Grinding dust, with some oil in it, must not creep under a cover plate on a robot's forearm. Design the seal.

The plate is 2 mm steel, 206 x 90 mm with 8 mm corners. It lies on a flat milled pad slightly larger than itself. The opening in the pad is 174 x 64 mm with 12 mm corners, on the same centre, and must stay free for a fitter's hand. Six M4 screws hold the plate: at -95, 0 and +95 mm lengthwise, 39 mm to either side of the centre line. They are only lightly tightened, to close the joint to about 1.2 mm. The plate comes off at every service. Yearly need: 3,000.

Both faces are flat, so a flat ring is enough and no groove has to be milled. NBR withstands the oil in the dust. A steel-rule die cuts outline, window and holes in one stroke, and such a die is cheap at 3,000 a year.

The rubber is 1.5 mm thick. Closed to 1.2 mm it is squeezed by 20%, which takes up small unevenness in the plate without much force from the screws.

It follows the plate's outline and the opening's edge, which leaves a band 16 mm wide at the ends and 13 mm along the sides. The six 4.5 mm holes run through this band, with at least 4.75 mm of rubber toward the opening and 3.75 mm outward. The screws therefore also hold the gasket in place while the cover is put back.

CAD program (FreeCAD, mm):

```python
"""Forearm gasket. X runs lengthwise, and the centre of plate and opening lies at x = 539, y = 0; the face on the pad is z = 0."""

import FreeCAD as App
import Part
from FreeCAD import Vector


def grid(xs, ys, zs):
    return tuple(Vector(x, y, z) for x in xs for y in ys for z in zs)


def oblong(x0, x1, y0, y1, r, t):
    """A plate of thickness t with rounded corners."""
    box = Part.makeBox(x1 - x0, y1 - y0, t, Vector(x0, y0, 0))
    return box.makeFillet(r, [e for e in box.Edges if e.BoundBox.ZLength > t / 2])


CLEARANCE = {4: 4.5}

GASKET_T = 1.5  # under the cover, free
FORE_WINDOW = oblong(452, 626, -32, 32, 12, GASKET_T)
FORE_COVER = oblong(436, 642, -45, 45, 8, GASKET_T)
FORE_COVER_BOLTS = grid((444, 539, 634), (-39, 39), (0,))

holes = [Part.makeCylinder(CLEARANCE[4] / 2, GASKET_T, p) for p in FORE_COVER_BOLTS]

result = FORE_COVER.cut([FORE_WINDOW] + holes)
Part.show(result)
```
